This hub takes a servo's torque from the motor shaft to a reducer's sun gear. Heights are from the motor face.

- Motor shaft: plain, 14 mm, 30 long.
- A clamp ring, 17 mm bore, squeezes the hub on the shaft from 6 to 17. Its 2 mm pin, at 11.5, must find a hold that stops the slack ring sliding or turning.
- Shaft seal for 22 mm: it fills 18.3 to 22.3, its lip runs at 21.1, and the hub enters it clamp end first.
- Bearing: 20 mm bore, 22.5 to 32.5, clamped by an M20 × 1 nut 3.5 high.
- Sun: 8.02 mm shank, 10 long, entering from 43.5. A hard straight knurl on the 4 mm under its collar cuts its own splines in the hub.
- The turning carrier leaves a 16 mm bore beyond 36.5, with a mouth opening to 22.
- Torque 2.8 N m, 8.4 in a stop; thrust 210 N both ways at rated load; 6,000 rpm peak.
- 1,200 a year.

Shaft, bearing and sun must run on one axis, so seat, seal track and both bores are ground in one holding. The hub is turned from 42CrMo4, and its seal track is hardened.

The clamped neck must yield to the ring. Its wall is 1.5 mm, and a 1 mm slit, 11 mm long, splits it on both sides. A 2.2 mm hole across the slit receives the ring's pin.

Diameters then rise to the seal: a ramp from 19.5 to 22 mm over 2.2 mm leads the lip on. The 22 mm track ends as the bearing's shoulder, so the nut clamps the inner ring against it and thrust is held both ways.

The 14 mm bore stops at 33 mm from the motor face, 3 mm past the shaft. Beyond it an 8 mm bore grips the sun, in a 13 mm nose that clears the carrier by 1.5 mm.

The model, in CadQuery:

```python
"""Input hub; z = 0 is its clamp end, 5.5 above the motor face."""

import cadquery as cq

EDGE = 0.3  # broken edges
LEAD_IN = 0.5  # bevel at the 14 mm bore's inner end; also how far the neck stands out below the clamp ring
SEAT_PRESS = 0.005  # on the bearing's seat, k5
RELIEF_W, RELIEF_DEPTH = 2, 0.75  # behind the thread of a bearing's nut
THREAD_CHAMFER = 0.7
UNDERCUT_W, UNDERCUT_DEPTH = 1.1, 0.2  # for the grinding wheel at a shoulder
INPUT_BORE = 20
INPUT_W = 10
INPUT_SEAL_BORE = 22
ADAPTER_H = 20
MOTOR_SHAFT_D, MOTOR_SHAFT_L = 14, 33  # the second is where the shaft's bore ends, from the motor face
CLAMP_Z = 11.5
INPUT_BEARING_AT = 2.5
HUB_BORE = MOTOR_SHAFT_D + 0.025  # F7, still clear of the shaft with the bearing pressed on
HUB_NECK_D, HUB_NECK_PLAY = 17, 0.03
HUB_RAMP_D, HUB_RAMP_L = 19.5, 2.2  # DIN 3760: leads the seal's lip on
HUB_THREAD = 20
HUB_NUT_H = 3.5
HUB_NOSE_D = 13
HUB_L = 38
HUB_SLIT_W, HUB_SLIT_L = 1, 11
CLAMP_W = 11
CLAMP_PIN_HOLE_D = 2.2
SUN_SHANK_D = 8
COVER_Z = ADAPTER_H
INPUT_BEARING_Z = COVER_Z + INPUT_BEARING_AT
HUB_Z = CLAMP_Z - CLAMP_W / 2 - LEAD_IN
HUB_COLLAR_AT = CLAMP_Z + CLAMP_W / 2 - HUB_Z
HUB_SEAT_AT = INPUT_BEARING_Z - HUB_Z
HUB_RELIEF_AT = HUB_SEAT_AT + INPUT_W - RELIEF_W
HUB_NOSE_AT = HUB_SEAT_AT + INPUT_W + HUB_NUT_H + THREAD_CHAMFER
HUB_BORE_DEPTH = MOTOR_SHAFT_L - HUB_Z


def chamfered(corners):
    """An outline of (diameter, z) or (diameter, z, chamfer) corners, as (radius, z) points."""
    plain, points = [cq.Vector(c[0] / 2, c[1]) for c in corners], []
    for k, (corner, here) in enumerate(zip(corners, plain)):
        neighbours = (plain[k - 1], plain[(k + 1) % len(plain)])
        points += [here + (other - here).normalized() * corner[2] for other in neighbours] if len(corner) > 2 else [here]
    return [(p.x, p.y) for p in points]


def half_section(*corners):
    """The sketch that a round piece is revolved from."""
    return cq.Workplane("XZ").polyline(chamfered(corners)).close()


def undercut(d, shoulder, way):
    """The corners of a grinding undercut, from a seat that lies on the side way of its shoulder."""
    floor = d - 2 * UNDERCUT_DEPTH
    return [(d, shoulder + way * UNDERCUT_W), (floor, shoulder + way * UNDERCUT_W), (floor, shoulder)]


neck_d, seat_d, relief_d, thread_at = HUB_NECK_D - HUB_NECK_PLAY, INPUT_BORE + SEAT_PRESS, HUB_THREAD - 2 * RELIEF_DEPTH, HUB_RELIEF_AT + RELIEF_W
hub = half_section(
    (HUB_BORE, 0, EDGE), (neck_d, 0, EDGE), (neck_d, HUB_COLLAR_AT), (HUB_RAMP_D, HUB_COLLAR_AT), (INPUT_SEAL_BORE, HUB_COLLAR_AT + HUB_RAMP_L), (INPUT_SEAL_BORE, HUB_SEAT_AT),
    *reversed(undercut(seat_d, HUB_SEAT_AT, 1)), (seat_d, HUB_RELIEF_AT, EDGE), (relief_d, HUB_RELIEF_AT), (relief_d, thread_at),
    (HUB_THREAD, thread_at), (HUB_THREAD, HUB_NOSE_AT, THREAD_CHAMFER), (HUB_NOSE_D, HUB_NOSE_AT), (HUB_NOSE_D, HUB_L, EDGE),
    (SUN_SHANK_D, HUB_L, EDGE), (SUN_SHANK_D, HUB_BORE_DEPTH), (HUB_BORE, HUB_BORE_DEPTH, LEAD_IN),
).revolve(360, (0, 0, 0), (0, 1, 0))
pin_hole = cq.Workplane("XZ", origin=(0, 0, CLAMP_Z - HUB_Z)).circle(CLAMP_PIN_HOLE_D / 2).extrude(HUB_NECK_D, both=True)
slit = cq.Workplane("XY").box(HUB_SLIT_W, 2 * HUB_NECK_D, HUB_SLIT_L, centered=(True, True, False))

result = hub.cut(pin_hole).cut(slit)
```
